Operators read and stop the robot at a sloping panel on top of its hood. The panel also carries the hood's hinges. Measure from the middle of the hinge seam: x sideways, y forward, z down from the roof.

- The hood's upper edge, joined to this part, runs through (±123, 239, 102) and (±323, 79, 27). Flat cheeks close the sides at x = ±323.
- Two hinges at x = ±237 lie flat at roof level. Each has two M5 screws, 28 apart, at y 13, with no access behind them. Keep 0.75 mm from the seam.
- Bought devices: a display 175 × 102 with screws on 112 × 123; a stop button for a 22.3 hole with a 60 disc; an isolator 66 square with a 14 hole and four M4 on 48; three 16 mm buttons.
- The stop button must be hit without touching anything else.
- 60 a year.

The hood's edge and the roof fix one plane at 25° and a level ledge behind it. The ledge is 20 mm wide, enough for the hinges' screws, and has four holes for M5 clinch nuts because nobody can hold a nut there.

The display takes the middle, where the panel is deepest. The stop button sits alone on one side, 189 mm out, which leaves 71 mm between its disc and the display for a gloved hand. Isolator and push buttons share the other side. The buttons are 26.5 mm apart, so their 19 mm heads leave 7.5 mm between them.

I laser cut it from 1.9 mm DC01, with every opening in the same cut, so their positions need no marking out. Three flanges, 22 mm wide, turn down along the hood's seams. They lie against the hood's own flanges for welding, stiffen the panel's edges, and stop short where they would meet at the corners.

CAD program (build123d, mm):

```python
"""Console, in the robot's coordinates: the brief's datum lies at (0, 352, 710), and here y runs backward and z up."""

from math import atan2, cos, radians, sin, tan
from build123d import *

SKIN = 1.9  # thickness of the sheet
CLEAR = {3: 3.4, 4: 4.5, 5: 5.5, 6: 6.6, 8: 9, 12: 13.5}  # ISO 273 medium
CLINCH = {4: (5.4, 7.9), 5: (6.4, 8.7)}
CLINCH_HOLE = CLINCH[5][0]
HALF = 325
ROOF = 710
GAP = 1.5  # between panels
HOOD_SEAM = 352
SWEEP = 27  # side facets, in plan
HOOD_SLOPE, CONSOLE_SLOPE = 52, 25
CONSOLE_Y = 331  # where the console leaves the roof
FACET_HALF, TIP_Y = 123, -144
NOSE_TOP = 276
HOOD_GAP = 3.5
HOOD_BOTTOM, HOOD_HALF = NOSE_TOP + HOOD_GAP, HALF - SKIN
FLANGE = 22
SEAM = 0.9  # set-back of the square edges at the console's seams
HINGE_X = 237
HINGE_PITCH = 28
HINGE_REACH = 13
STOP_AT, ISOLATOR_AT = (-189, 83), (188, 92)
BUTTONS_AT = [(134, 87 + 26.5 * k) for k in range(3)]
DISPLAY_AT, DISPLAY_SIZE, DISPLAY_PITCH = (0, 117), (175, 102), (112, 123)
STOP_HOLE, BUTTON_HOLE, ISOLATOR_PITCH, ISOLATOR_HOLE = 22.3, 16.2, 48, 14  # stop and push buttons to IEC 60947-5-1, the isolator's to suit the bought device
SIDES = (1, -1)
X, Y, Z = Vector(1, 0, 0), Vector(0, 1, 0), Vector(0, 0, 1)


def fold(t, inward, first, *leaves):
    """One sheet, t thick, folded with an inside radius of t. Faces are outlines on its outer side, drawn to sharp corners.
    A leaf is (number of the face that it hangs on, outline), and its outline begins with the two ends of its bend."""
    outlines = [[Vector(p) for p in points] for points in (first, *(points for _, points in leaves))]
    faces = [Face(Wire.make_polygon(points)) for points in outlines]
    normals = [faces[0].normal_at() * (1 if faces[0].normal_at().dot(inward) > 0 else -1)]
    plates, bends = [Solid.extrude(faces[0], normals[0] * t)], []

    def strip(a, u, out, start, end, depth):
        corners = [a + u * s + out * d - u.cross(out) * 2 * t for s, d in ((start, -depth), (end, -depth), (end, 2), (start, 2))]
        return Solid.extrude(Face(Wire.make_polygon(corners)), u.cross(out) * 4 * t)

    for k, (parent, _) in enumerate(leaves, 1):
        a, b, c = outlines[k][:3]
        u, n, length = (b - a).normalized(), normals[parent], (b - a).length
        out = u.cross(n) * (-1 if faces[parent].is_inside((a + b) / 2 + u.cross(n) * 2, 0.01) else 1)
        on = (c - a - u * (c - a).dot(u)).normalized()
        turn = atan2(on.dot(n), on.dot(out))
        back = (2 * t if turn > 0 else t) * tan(abs(turn) / 2)
        normals.append(n * cos(turn) - out * sin(turn))
        plates.append(Solid.extrude(faces[k], normals[k] * t) - strip(a, u, -on, -50, length + 50, back))
        ends = []
        for end, way in ((0, -1), (length, 1)):
            relief = faces[parent].is_inside(a + u * (end + way * 14) - out * 2, 0.01)
            ends.append(end + way * (2 * t if relief else 14 + 2 * back))
            if relief:
                plates[parent] -= strip(a, u, out, *sorted((end, ends[-1])), back + t)
        plates[parent] -= strip(a, u, out, *ends, back)
        bends.append((parent, k, a, u, out, on, turn, back))
    for parent, k, a, u, out, on, turn, back in bends:
        root, n = a - out * back, normals[parent]
        spans = [[(v - p).dot(u) for v in map(Vector, plates[i].vertices()) if (v - p).cross(u).length < 1e-4] for i, p in ((parent, root), (k, a + on * back))]
        start, end = max(map(min, spans)), min(map(max, spans))
        section = Face(Wire.make_polygon([root + u * start, root + u * end, root + u * end + n * t, root + u * start + n * t]))
        axis = Axis(root + n * (2 * t if turn > 0 else -t), out.cross(n) * (1 if turn > 0 else -1))
        plates.append(Solid.revolve(section, abs(turn) / radians(1), axis))
    return plates[0].fuse(*plates[1:]).clean()


def lip(a, b, way, length, inset=(0, 0), mitre=(0, 0)):
    """Outline of a flange on the edge from a to b."""
    a, b = Vector(a), Vector(b)
    u = (b - a).normalized()
    way = (way - u * way.dot(u)).normalized() * length
    a, b = a + u * inset[0], b - u * inset[1]
    return [a, b, b + way - u * mitre[1], a + way + u * mitre[0]]


def flipped(points, s):
    return [Vector(s * p.X, p.Y, p.Z) for p in map(Vector, points)]


def hood_point(x, z):
    return Vector(x, TIP_Y + max(abs(x) - FACET_HALF, 0) * tan(radians(SWEEP)) + (z - HOOD_BOTTOM) / tan(radians(HOOD_SLOPE)), z)


def console_corner(x):
    """Where the hood's facets meet the console."""
    fall = tan(radians(CONSOLE_SLOPE))
    rise = (ROOF - HOOD_BOTTOM - (CONSOLE_Y - hood_point(x, HOOD_BOTTOM).Y) * fall) / (1 - fall / tan(radians(HOOD_SLOPE)))
    return hood_point(x, HOOD_BOTTOM + rise)


def hinge_holes(y):
    return [(s * HINGE_X + k * HINGE_PITCH / 2, y) for s in SIDES for k in SIDES]


CONSOLE = Plane((0, CONSOLE_Y, ROOF), x_dir=X, z_dir=(0, -sin(radians(CONSOLE_SLOPE)), cos(radians(CONSOLE_SLOPE))))
HOOD = Plane((0, TIP_Y, HOOD_BOTTOM), x_dir=X, z_dir=(0, -sin(radians(HOOD_SLOPE)), cos(radians(HOOD_SLOPE))))


def console_seams():
    """The three seams between console and hood: for each, the outline of its flange, in the plane that the two flanges share and stopped short at both ends."""
    low, high = console_corner(FACET_HALF), console_corner(HOOD_HALF)
    seams = [(*flipped([low], -1), low, (27, 27)), (low, high, (30, 23)), (*flipped([low, high], -1), (30, 23))]
    return [lip(a, b, -CONSOLE.z_dir - (b - a).cross(HOOD.y_dir).normalized() * (1 if b.X > a.X else -1), FLANGE, inset) for a, b, inset in seams]


low, high = (console_corner(x) + CONSOLE.y_dir * SEAM for x in (FACET_HALF, HOOD_HALF))
top = Vector(HOOD_HALF, CONSOLE_Y, ROOF)
ledge = lip(top, *flipped([top], -1), Y, HOOD_SEAM - GAP / 2 - CONSOLE_Y)
with BuildPart() as p:
    add(fold(SKIN, -Z, [top, high, low, *flipped([low, high, top], -1)], (0, ledge), *((0, seam) for seam in console_seams())))
    with BuildSketch(CONSOLE):
        with Locations((DISPLAY_AT[0], -DISPLAY_AT[1])):
            RectangleRounded(DISPLAY_SIZE[0] + 1, DISPLAY_SIZE[1] + 1, 3)
            with GridLocations(*DISPLAY_PITCH, 2, 2):
                Circle(CLEAR[5] / 2)
        with Locations((ISOLATOR_AT[0], -ISOLATOR_AT[1])):
            Circle(ISOLATOR_HOLE / 2)
            with GridLocations(ISOLATOR_PITCH, ISOLATOR_PITCH, 2, 2):
                Circle(CLEAR[4] / 2)
        with Locations((STOP_AT[0], -STOP_AT[1])):
            Circle(STOP_HOLE / 2)
        with Locations([(x, -down) for x, down in BUTTONS_AT]):
            Circle(BUTTON_HOLE / 2)
    extrude(amount=-SKIN, mode=Mode.SUBTRACT)
    with Locations([(x, y, ROOF) for x, y in hinge_holes(HOOD_SEAM - HINGE_REACH)]):
        Hole(CLINCH_HOLE / 2, SKIN)

result = p.part
```
